At the rear of a hand-worked wafer tool, a cover has to keep hands out of the moving springs behind it. It closes an opening 370 mm square between posts and beams, and lies on four bars, 20 mm wide, that run round the inside of the opening with their faces 10 mm below the frame's outer face. Measured from the opening's centre, the bars have M4 threads 175 mm to the left and right, at mid-height and 150 mm above and below it, and one each 175 mm straight above and below the centre. Nothing may stand out beyond the frame. The cover is wiped with isopropanol in an ISO class 5 clean room, by a hand that presses with about 20 N, and it comes off for service; 20 are built a year.

A flat cover on a ready frame of bars needs no folds, so this is one laser-cut blank of 5052-H32, with outline and holes cut together. That suits 20 a year, since there is no tool to pay for.

It measures 369 x 369 mm, which leaves 0.5 mm to the frame on each side. The eight holes are 4.5 mm for M4, so the panel can shift by 0.25 mm at most and doesn't touch the frame. The hole centres lie 9.5 mm from the edge. Corners have a radius of 2 mm.

The sheet is 3.04 mm thick. A hand pressing with 20 N in the middle of the 330 mm between the bars bends it by about 0.0116 x 20 x 330² / 184,000 = 0.14 mm, with the edges merely resting. It therefore needs no stiffening folds, which would also be harder to wipe.

With button heads 2.2 mm high, everything ends 4.8 mm inside the frame's outer face.

The part in OpenSCAD (millimetres):

```openscad
// End panel.

$fn = 96;

WIDTH = 450;
HEIGHT = 450;
CELL = 40;
INNER_Y = WIDTH / 2 - CELL;
BAY_HEIGHT = HEIGHT - 2 * CELL;
BAR_W = 20;
STILE_STEPS = [-150, 0, 150];
PANEL_T = 3.04;
PANEL_GAP = 0.5;
PANEL_R = 2;
CLEARANCE_DRILL = 4.5;  // M4
eps = 0.01;

width = 2 * INNER_Y;

// Screws into the middle of the bars around the bay
END_PANEL_SCREWS = [
    for (side = [-1, 1], step = STILE_STEPS) [side * (INNER_Y - BAR_W / 2), step],
    for (side = [-1, 1]) [0, side * (BAY_HEIGHT / 2 - BAR_W / 2)]
];

module rectangle_rounded(size, r) {
    offset(r = r)
        square([size.x - 2 * r, size.y - 2 * r], center = true);
}

module clearance_holes(places) {
    for (place = places)
        translate([place.x, place.y, -eps])
            cylinder(d = CLEARANCE_DRILL, h = PANEL_T + 2 * eps);
}

difference() {
    linear_extrude(height = PANEL_T)
        rectangle_rounded([width - 2 * PANEL_GAP, BAY_HEIGHT - 2 * PANEL_GAP], PANEL_R);
    clearance_holes(END_PANEL_SCREWS);
}
```
